In a hand-held rope clamp, this part must pinch a rope of 8 to 13 mm, wet or muddy, against a channel and hold harder as the load grows. Its axis is a 6.9 mm pin between walls 14 mm apart. With x right and y up from that axis, the channel's floor is at x = -52 mm, 4 mm flat with R5 sides. A second fold of that shape joins the walls on the right, its floor 9.5 mm from the axis toward 28.5° above x; the part stops against it when fully open. The rope pulls up with 4 kN against friction of only 0.12 on the channel. A torsion spring, 12.1 mm across and 8.5 mm long, sits round the pin. A 2.5 mm catch plate turns on a 2.9 mm pin at (-29.3, -25.6) when shut, pushed by a 5.6 mm compression spring, 17 mm long as fitted. This part also stops the catch at both ends of its 30° swing. The part swings 75° to let the rope in. Yearly need: 30,000.

Grip must rise with load, so the rope face is a 50 mm arc centred 25 mm below the pivot. The line from rope to pivot then stays 27° to 30° from square to the rope. At 27° the thrust is 4000 / (sin 27° + 0.12 cos 27°) = 7.1 kN. Friction alone can't hold that angle, so the face carries 20 blunt teeth leaning down the rope.

I cast it in stainless 420 and harden it against wear. Investment casting gives teeth, slot and fork in one piece, with slides in the wax die. The body is 12 mm thick and bosses bring the hub to 13.4 mm, 0.3 mm from each wall. A 9 mm fork houses the torsion spring and leaves two 2.2 mm ears: 7131 / (2 × 2.2 × 6.9) = 235 MPa on the pin. The rim is at least 5.4 mm deep behind the rope, where it bridges a window that drains mud. A block in the lower edge holds the catch's 3 mm slot and the spring's 6.2 mm pocket.

The part in FreeCAD (millimetres):

```python
"""Cam: origin on its pivot, X along its lower edge, Z = 0 in its middle.

Shut in the clamp, it stands turned 33° (CAM_LEAN) anticlockwise from this.
PIVOT and CHANNEL_START are places on the frame.
"""

import FreeCAD as App
import Part
from FreeCAD import Vector
from math import cos, radians, sin, sqrt, tan


def polar(length, angle, start=(0, 0)):
    return start[0] + length * cos(radians(angle)), start[1] + length * sin(radians(angle))


CHANNEL = 14  # inside both folds; takes ropes to EN 1891 and EN 892
FOLD_R = 5  # each half-round fold is two bends with a flat between
CROWN = CHANNEL - 2 * FOLD_R
PIVOT = (47.5, 169)
PIVOT_D = 7
CHANNEL_START = 0.5
CAM_LEAN, CAM_THICK, CAM_MID = 33, 12, CHANNEL / 2
CAM_BORE = PIVOT_D + 0.1
HUB_R, LOWER_EDGE, TOP_ANGLE = 6, -8, 152
BOSS_R, END_PLAY = 5, 0.3  # bosses space the cam in the fold
ECCENTRIC = 25  # gives a cam angle of 27 to 30 degrees
FACE_CENTRE = polar(ECCENTRIC, -90 - CAM_LEAN)
FACE_R = PIVOT[0] - CHANNEL_START + sqrt(FOLD_R**2 - ((CAM_THICK - CROWN) / 2) ** 2)  # shut, its rim meets the channel
HEEL_R = 6
HOLLOW, HOLLOW_R = 1.2, 11
TOP_RIM, LOWER_RIM, WEB_SLOPE, WEB_CORNER, CAST_R = 2.3, 1.5, 20, 3, 0.5
FACE_RIM, WEB = 6, 4  # the rim bridges the window under the rope's thrust
WINDOW = [(-14.2, 7.3, 11), (-32.3, 18.4, 4), (-43.6, 11.2, 28), (-50.8, 1, 2.5), (-30.4, 1, 0.8), (-24.3, -4.2, 1.5), (-16.8, -4.2, 3)]
BLOCK, BLOCK_THICK = [(-21.5, -6.6), (-30.4, 1), (-60, 1), (-60, -6.6)], 9  # houses the catch and its spring
FORK, FORK_FLOOR, FORK_ANGLE = 9, 6.4, -19  # room for the cam spring
TOOTH_ROWS, TOOTH_FIRST, TOOTH_STEP, TOOTH_SIDE = 8, 118, 5, 3.2
TOOTH_HIGH, TOOTH_TIP, TOOTH_ANGLE, TOOTH_TAPER = 1.6, 0.25, 156, 20
MUD_SLOT, MUD_FROM, MUD_TO = 2, 125, 145
CATCH_AT, CATCH_PIVOT_D, CATCH_BOSS_R = (-38.5, -5.5), 3, 4.4
CATCH_SLOT = 3
CATCH_EYE = 3.8
SPRING_SEAT, SPRING_ANGLE = (-3.3, -7.5), 138
CATCH_ROOM = [(16, LOWER_EDGE - CATCH_AT[1]), (7.5, CATCH_EYE), (3, CATCH_EYE), (2, 4.3), (-13.5, 4.3)]  # the slot's floor
SPRING_FITTED = 17
POCKET_D = 6.2


def plate(points, thick):
    """A polygon extruded to a thickness centred on the cam's mid plane."""
    corners = [Vector(*point, -thick / 2) for point in points]
    return Part.Face(Part.makePolygon(corners + corners[:1])).extrude(Vector(0, 0, thick))


def half_plane(reach, angle):
    """The XY plane as far as a line that lies square to an angle, at a reach from the pivot."""
    plane = Part.makePlane(200, 200, Vector(reach - 200, -100, 0))
    return plane.rotated(Vector(0, 0, 0), Vector(0, 0, 1), angle)


def on_face(angle, depth=0):
    return polar(FACE_R - depth, angle, FACE_CENTRE)


def cam_sector(top, lower, face):
    """The cam's triangle, drawn in from its top edge, lower edge and rope face."""
    circle = Part.Circle(Vector(*FACE_CENTRE, 0), Vector(0, 0, 1), FACE_R - face)
    disc = Part.Face(Part.Wire(circle.toShape()))
    return disc.common(half_plane(-LOWER_EDGE - lower, -90)).common(half_plane(HUB_R - top, TOP_ANGLE - 90))


def fork_room(reach):
    """The gap between the hub's two ears."""
    ends = [polar(y, FORK_ANGLE + 90, polar(-FORK_FLOOR, FORK_ANGLE)) for y in (12, -12)]
    points = ends + [polar(-reach, SPRING_ANGLE, end) for end in ends[::-1]]
    room = plate(points, FORK)
    return room.makeFillet(CAST_R, room.Edges)


def catch_room(reach):
    """The catch's slot and the spring's pocket, open along the spring's axis."""
    floor = [(CATCH_AT[0] + x, CATCH_AT[1] + y) for x, y in CATCH_ROOM]
    points = floor + [polar(-reach, SPRING_ANGLE, floor[-1]), polar(-reach, SPRING_ANGLE, floor[0])]
    seat = (CATCH_AT[0] + SPRING_SEAT[0], CATCH_AT[1] + SPRING_SEAT[1])
    pocket = Part.makeCylinder(
        POCKET_D / 2,
        reach,
        Vector(*polar(SPRING_FITTED - reach, SPRING_ANGLE, seat), 0),
        Vector(*polar(1, SPRING_ANGLE), 0),
    )
    return plate(points, CATCH_SLOT).fuse(pocket)


def mud_room():
    """The slot from the rope face into the window."""
    ends = [on_face(angle, 2 * FACE_RIM) for angle in (MUD_FROM, MUD_TO)]
    return plate([polar(16, SPRING_ANGLE, end) for end in ends] + ends[::-1], MUD_SLOT)


drilled = True

body = cam_sector(0, 0, 0).common(half_plane(HUB_R, 90 - TOP_ANGLE)).Faces[0]  # its shoulder is the open stop
cam = body.translated(Vector(0, 0, -CAM_THICK / 2)).extrude(Vector(0, 0, CAM_THICK))
cam = cam.makeFillet(HUB_R, [max(cam.Edges, key=lambda edge: edge.CenterOfMass.x)])
cam = cam.makeFillet(HEEL_R, [min(cam.Edges, key=lambda edge: edge.CenterOfMass.x)])
cam = cam.fuse(Part.makeCylinder(CATCH_BOSS_R, CAM_THICK, Vector(*CATCH_AT, -CAM_THICK / 2)))
cam = cam.fuse(Part.makeCylinder(BOSS_R, CHANNEL - 2 * END_PLAY, Vector(0, 0, END_PLAY - CAM_MID)))

# Sunken web on both sides, and the window
core = (
    cam_sector(TOP_RIM + WEB_CORNER, LOWER_RIM + WEB_CORNER, FACE_RIM + WEB_CORNER)
    .common(half_plane(-FORK_FLOOR - LOWER_RIM - WEB_CORNER, FORK_ANGLE))
    .Faces[0]
)
narrowing = (CAM_THICK - WEB) / 2 * tan(radians(WEB_SLOPE))
recess = core.makeOffset2D(WEB_CORNER).Wires[0]
web_floor = core.makeOffset2D(WEB_CORNER - narrowing).Wires[0]
sunk = Part.makeLoft(
    [recess.translated(Vector(0, 0, -CAM_THICK / 2)), web_floor.translated(Vector(0, 0, -WEB / 2))],
    True,
    True,
)
sunk = sunk.makeFillet(CAST_R, [edge for edge in sunk.Edges if edge.CenterOfMass.z > -WEB / 2 - 0.01])
cam = cam.cut(sunk).cut(sunk.mirror(Vector(0, 0, 0), Vector(0, 0, 1)))

block = plate(BLOCK, BLOCK_THICK).common(
    Part.Face(recess).translated(Vector(0, 0, -BLOCK_THICK / 2)).extrude(Vector(0, 0, BLOCK_THICK))
)
cam = cam.fuse(block)

window = plate([corner[:2] for corner in WINDOW], 2 * CAM_THICK)
for x, y, radius in WINDOW:
    corner = Vector(x, y, 0)
    edge = min(window.Edges, key=lambda edge: edge.CenterOfMass.distanceToPoint(corner))
    window = window.makeFillet(radius, [edge])
cam = cam.cut(window)

for side in (1, -1):
    cam = cam.cut(
        Part.makeCylinder(
            CATCH_BOSS_R - LOWER_RIM,
            CAM_THICK,
            Vector(*CATCH_AT, side * BLOCK_THICK / 2),
            Vector(0, 0, side),
        )
    )

# Rope face: hollow, mud slot, and teeth that point downward
hollow = Part.makeTorus(FACE_R - HOLLOW + HOLLOW_R, HOLLOW_R, Vector(*FACE_CENTRE, 0))
cam = cam.cut(hollow).cut(mud_room()).cut(fork_room(20)).cut(catch_room(30))

long = 2 * TOOTH_HIGH + 0.5
for angle in range(TOOTH_FIRST, TOOTH_FIRST + TOOTH_ROWS * TOOTH_STEP, TOOTH_STEP):
    for z in (-TOOTH_SIDE, TOOTH_SIDE, 0)[: 2 if MUD_FROM < angle < MUD_TO else 3]:
        tip = on_face(angle, HOLLOW - TOOTH_HIGH - z * z / 2 / HOLLOW_R)
        tooth = Part.makeCone(
            TOOTH_TIP,
            TOOTH_TIP + long * sin(radians(TOOTH_TAPER)),
            long,
            Vector(*tip, z),
            Vector(*polar(-1, TOOTH_ANGLE), 0),
        )
        cam = cam.fuse(tooth)

if drilled:
    for place, diameter in (((0, 0), CAM_BORE), (CATCH_AT, CATCH_PIVOT_D)):
        cam = cam.cut(Part.makeCylinder(diameter / 2, 2 * CHANNEL, Vector(*place, -CHANNEL)))

result = cam.removeSplitter()
Part.show(result)
```
